- Needed: 2,000 a year, to enclose the motor of a miniature rotary stage and to be the surface by which the stage is held.
- Holder: a split ring, 11.5 mm bore, 5 mm deep. It carries the stage and its payload, 3 N under a 50 g shock, and takes away 0.5 W.
- Datum: top face of the inner chassis, on the axis, z up.
- Chassis: top face at z 0, with M1 threads 2.3 mm deep at radius 3.65 mm, 12° and 192° from the cable exit. Lower down, a spigot 10.46 mm across ends at z −5.1, and a band 11.5 mm across has its upper face at z −5.6.
- Cover screws: two, M1 × 2.2 mm, with heads 1.6 mm across and 0.55 mm high.
- A fixed tube, 3.97 mm across, rises through the middle.
- Screw heads inside reach 5.1 mm from the axis, and the motor's flat lead 5.15 mm.
- Clean indoor air.

The cover holds the stage and passes its heat to the ring, so it is aluminium, turned from bar, drilled and counterbored, and anodised black.

Its roof rests on the chassis's top face, which gives the heat a metal path. To make sure it seats there, the rim ends at z −5.5, 0.1 mm short of the band. The 10.5 mm bore slides on the spigot with 0.04 mm of play and clears the inner screw heads by 0.15 mm and the motor's lead by about 0.1 mm.

The outside is 11.5 mm across and 6.3 mm high. Less the 0.3 mm top radius, 6.0 mm is straight, enough for the 5 mm ring.

The roof is 0.8 mm thick. Counterbores 0.4 mm deep leave 0.4 mm under the screw heads, which stand only 0.15 mm proud. A 4.2 mm hole leaves about 0.11 mm round the tube, so the cover does not push the spindle aside.

CAD program (FreeCAD, mm):

```python
"""Cover. The origin is on the axis at the rim, 5.5 mm below the chassis's top face; x points to the cable exit."""

import math
import FreeCAD as App
import Part
from FreeCAD import Vector

CAN_D = 11.5
CAN_BORE = 10.5
CAN_EDGE_R = 0.3
EDGE_BREAK = 0.1
SEAM_GAP = 0.1  # the cover seats on the chassis's top face, not on the band
CLEAR_D = 1.1
COVER_SCREW_R = 3.65
COVER_SCREW_ANGLES = (12, 192)
SPIGOT_H = 0.5
BAND_H = 0.6
TOWER_H = 6.7
ROOF_T = 0.8
COVER_H = TOWER_H - SPIGOT_H - BAND_H - SEAM_GAP + ROOF_T
ROOF_HOLE_D = 4.2
CBORE_D, CBORE_H = 1.8, 0.4


def polar(radius, angle):
    return radius * math.cos(math.radians(angle)), radius * math.sin(math.radians(angle))


def rims(shape, diameter, *heights):
    """The round edges of that diameter at those heights."""
    return [e for e in shape.Edges if isinstance(e.Curve, Part.Circle)
            and abs(2 * e.Curve.Radius - diameter) < 1e-4
            and any(abs(e.Curve.Center.z - z) < 1e-4 for z in heights)]


COVER_SCREWS = [polar(COVER_SCREW_R, a) for a in COVER_SCREW_ANGLES]

cover = Part.makeCylinder(CAN_D / 2, COVER_H)
cover = cover.cut(Part.makeCylinder(CAN_BORE / 2, COVER_H - ROOF_T))
cover = cover.cut(Part.makeCylinder(ROOF_HOLE_D / 2, COVER_H + 1))
cover = cover.makeFillet(CAN_EDGE_R, rims(cover, CAN_D, COVER_H))
cover = cover.makeChamfer(EDGE_BREAK, rims(cover, CAN_BORE, 0))
for x, y in COVER_SCREWS:
    cover = cover.cut(Part.makeCylinder(CLEAR_D / 2, COVER_H + 1, Vector(x, y, 0)))
    cover = cover.cut(Part.makeCylinder(CBORE_D / 2, CBORE_H + 1, Vector(x, y, COVER_H - CBORE_H)))

result = cover
Part.show(result)
```
